- Two lithium cells keep a robot's encoders alive when the power is off. This part holds them against the inside of a sheet-metal box.
- Datum: the box's inner face, midway between the cells.
- Cells: 26.2 mm diameter, 50 mm long, 55 g each, lying side by side on that face.
- A 3 mm foam pad lies on top of the cells and should be squeezed to 2 mm.
- The box wall is 2 mm thick and has two 3.4 mm holes, 39 mm either side of the datum, across the cells. Screws can be turned only from outside.
- Load: transport shocks of 10 g, about 11 N.
- Indoors, in a gasketed box.
- Yearly need: 600.

Screws that turn only from outside need threads in this part. I make it a hat of 1.5 mm DC01, 20 mm wide, with a 4.25 mm hole in each foot for an M3 self-clinching nut. The holes are 78 mm apart, to match the box. Their tolerance is +0.08/0: the nut's shank measures up to 4.22 mm and would not enter a 4.2 mm hole.

The hat is 53.4 mm wide inside. The cells take 52.4 mm, which leaves 0.5 mm a side. Its inside height is 28.2 mm: 26.2 for a cell and 2 for the squeezed foam, so the foam presses the cells against the box and takes up their tolerance. Lengthwise, friction alone would not hold them. The squeezed foam touches each cell over about 10 x 20 mm; a soft grade, at some 20 kPa, presses there with 4 N and grips with about as much, against 5.4 N a cell in a shock. I therefore choose a pad that is sticky on both faces, to hold the cells as well as the strap. Even without friction, 5.4 N on 200 mm² is only 27 kPa, and the acrylic adhesive of foam tapes bears several times that in a shock. New cells get a new pad. Each foot runs 6 mm past its hole.

The load of 11 N is trivial for this section. Laser cutting and four bends with a 1.5 mm inside radius need no tool of their own. Zinc plating keeps the cut edges from rusting.

The model, in CadQuery:

```python
"""Battery strap."""

import cadquery as cq

CELL_D = 26.2
STRAP_PITCH, STRAP_W, STRAP_T = 78, 20, 1.5
FOAM_GAP = 2    # the squeezed pad, which sticks to the strap and to both cells

CLINCH = {3: (4.25, 6.3, 1.5), 4: (5.4, 7.9, 2)}    # self-clinching nuts: hole (+0.08/0), body, height
STRAP_HALF, STRAP_END, STRAP_H = CELL_D + 0.5, STRAP_PITCH / 2 + 6, CELL_D + FOAM_GAP

t, h = STRAP_T, STRAP_H
half = [(STRAP_HALF, h), (STRAP_HALF, 0), (STRAP_END, 0), (STRAP_END, t), (STRAP_HALF + t, t), (STRAP_HALF + t, h + t)]
strap = (
    cq.Workplane("XZ")
    .polyline(half + [(-x, z) for x, z in half[::-1]])
    .close()
    .extrude(STRAP_W / 2, both=True)
)

# inside, then outside of the bends
strap = strap.edges("|Y").edges("not (<X or >X or <Z or >Z)").fillet(t)
strap = strap.edges("|Y").edges("<Z or >Z").edges("not (<X or >X)").fillet(2 * t)

strap_nuts = (
    cq.Workplane("XY")
    .rarray(STRAP_PITCH, 1, 2, 1)
    .circle(CLINCH[3][0] / 2)
    .extrude(STRAP_T)
)

result = strap.cut(strap_nuts)
```
